On a ratchet's back stroke the pawl drags a screw coupler back with about 0.1 N m, and this part must hold the coupler still by friction on the greased 21 mm steel shank that runs through it, with at least three times that torque. The coupler's hub is 29.7 mm across and has two opposite slits, 1.6 mm wide and open to the sides, that leave 19.5 mm of hub between them; a 3.2 mm lip closes them off toward the hub's end. At full travel a 24 mm thread behind the shank must stop against the part with up to 5.2 kN, yet it has to come out by hand tool for greasing; 8,000 a year.

A hairpin fits this hub: one leg in each slit, pressing on the shank from both sides, and a bow outside to pull it out by. With 150 N a leg and a friction of 0.15, the drag is 2 × 150 × 0.15 × 10.5 mm = 0.47 N m, well above the 0.3 asked for.

The wire is flat spring steel, 4 × 1.5 mm, bent on edge. The 1.5 mm fits the slit with 0.1 mm to spare. The 4 mm gives the legs their pressure and offers the thread a flat face to stop on, with the lip right behind it.

Each leg has a shallow notch, 0.25 mm deep and curved to the shank, so the clip snaps on and stays. The shape here is the clip as it sits; the bow is bent 3.5° further, which gives the preload. It is stress-relieved after bending.

CAD program (FreeCAD, mm):

```python
"""Drag clip. Lies on z = 0, with its bow toward +y."""

from math import acos, cos, degrees, radians, sin
import FreeCAD as App
import Part
from FreeCAD import Vector

SHANK_D = 21
CLIP_W = 4
CLIP_T = 1.5
CLIP_BOW, CLIP_TIP = 8.5, 9  # from the screw axis to the bow's centre and to the tips
CLIP_NOTCH, CLIP_BLEND_R = 0.25, 10  # a notch in each leg snaps onto the shank
CLIP_SEAT_R = (SHANK_D + CLIP_W) / 2
CLIP_BOW_R = CLIP_SEAT_R - CLIP_NOTCH
CLIP_KINK = degrees(acos(1 - CLIP_NOTCH / (CLIP_SEAT_R + CLIP_BLEND_R)))
CLIP_KINK_L = (CLIP_SEAT_R + CLIP_BLEND_R) * sin(radians(CLIP_KINK))


def outline(offset):
    """Plate bounded by the clip's centre line, moved outward by offset."""
    r = CLIP_BOW_R + offset
    seat_r = CLIP_SEAT_R + offset
    blend_r = CLIP_BLEND_R - offset
    x = seat_r * cos(radians(CLIP_KINK))
    y = seat_r * sin(radians(CLIP_KINK))
    # middle of the blend between leg and notch
    mx = r + blend_r * (1 - cos(radians(CLIP_KINK / 2)))
    my = CLIP_KINK_L - blend_r * sin(radians(CLIP_KINK / 2))
    curves = [
        Part.LineSegment(Vector(-r, -CLIP_TIP, 0), Vector(r, -CLIP_TIP, 0)),
        Part.LineSegment(Vector(r, -CLIP_TIP, 0), Vector(r, -CLIP_KINK_L, 0)),
        Part.Arc(Vector(r, -CLIP_KINK_L, 0), Vector(mx, -my, 0), Vector(x, -y, 0)),
        Part.Arc(Vector(x, -y, 0), Vector(seat_r, 0, 0), Vector(x, y, 0)),
        Part.Arc(Vector(x, y, 0), Vector(mx, my, 0), Vector(r, CLIP_KINK_L, 0)),
        Part.LineSegment(Vector(r, CLIP_KINK_L, 0), Vector(r, CLIP_BOW, 0)),
        Part.Arc(Vector(r, CLIP_BOW, 0), Vector(0, CLIP_BOW + r, 0), Vector(-r, CLIP_BOW, 0)),
        Part.LineSegment(Vector(-r, CLIP_BOW, 0), Vector(-r, CLIP_KINK_L, 0)),
        Part.Arc(Vector(-r, CLIP_KINK_L, 0), Vector(-mx, my, 0), Vector(-x, y, 0)),
        Part.Arc(Vector(-x, y, 0), Vector(-seat_r, 0, 0), Vector(-x, -y, 0)),
        Part.Arc(Vector(-x, -y, 0), Vector(-mx, -my, 0), Vector(-r, -CLIP_KINK_L, 0)),
        Part.LineSegment(Vector(-r, -CLIP_KINK_L, 0), Vector(-r, -CLIP_TIP, 0)),
    ]
    wire = Part.Wire([c.toShape() for c in curves])
    return Part.Face(wire).extrude(Vector(0, 0, CLIP_T))


clip = outline(CLIP_W / 2).cut(outline(-CLIP_W / 2))

result = clip
Part.show(result)
```
